The rotor of a miniature direct-drive motor turns on this pin, which also carries the propeller. Heights are from the motor's mounting face.

- Two bronze bushes with 1.0 mm bores lie at −0.3 to 1.5 and 7.4 to 9.2.
- A 0.4 mm thrust washer lies below the lower bush, with 0.1 mm of end play. A DIN 6799 clip, size 0.8 and 0.2 mm thick, holds it at −0.8.
- The rotor's cap is pressed on from 9.6 to 11.4.
- The propeller's blind bore runs from 11.4 to 15.6 and needs about 4 mm of engagement.
- The lower end must stay above −1.5.
- Free speed is 57,000 rpm, peak torque 3.2 mN·m and upward pull 0.55 N. Life is 50 hours.
- The shop's narrowest grooving blade is 0.5 mm.
- 12,000 a year are required.

Wear in the bushes decides the material: 420 stainless, hardened and ground. At 57,000 rpm the surface runs at 2.9 m/s.

I make it a plain pin, 0.98 mm from end to end. That gives 0.02 mm of running clearance in the bushes, and the press fits come from smaller holes in the mating parts. A stepped shaft could not be fed straight through a centreless grinder. Torsion is low, since 3.2 mN·m gives about 17 MPa.

The length is 16.8 mm, from −1.4 to 15.4. This fills 4 mm of the propeller and stops short of the bore's end. The clip groove is 0.8 mm across and starts 0.4 mm from the lower end. It is 0.5 mm wide, as the blade dictates, though the clip is only 0.2 mm thick. The rotor's upward pull keeps the clip on the groove's lower wall, so the extra width does no harm. Both ends have 0.1 mm chamfers, and the upper one starts the presses.

The part in FreeCAD (millimetres):

```python
"""Shaft. Its lower end is at z = 0, which is -1.4 in heights from the motor's mounting face."""

import FreeCAD as App
import Part
from FreeCAD import Vector

SHAFT_D, SHAFT_L, SHAFT_CHAMFER = 1, 16.8, 0.1
JOURNAL_D = SHAFT_D - 0.02  # a plain pin, ground to this size from end to end so that it runs in the bushes
GROOVE_D, GROOVE_AT = 0.8, 0.4  # for the DIN 6799 clip
GROOVE_W = 0.5  # the standard's 0.24 is narrower than any grooving blade in the shop; thrust holds the clip on the lower wall

shaft = Part.makeCylinder(JOURNAL_D / 2, SHAFT_L)
shaft = shaft.makeChamfer(SHAFT_CHAMFER, [e for e in shaft.Edges if isinstance(e.Curve, Part.Circle)])
groove = Part.makeCylinder(SHAFT_D, GROOVE_W, Vector(0, 0, GROOVE_AT))
groove = groove.cut(Part.makeCylinder(GROOVE_D / 2, GROOVE_W, Vector(0, 0, GROOVE_AT)))
shaft = shaft.cut(groove)

result = shaft
Part.show(result)
```
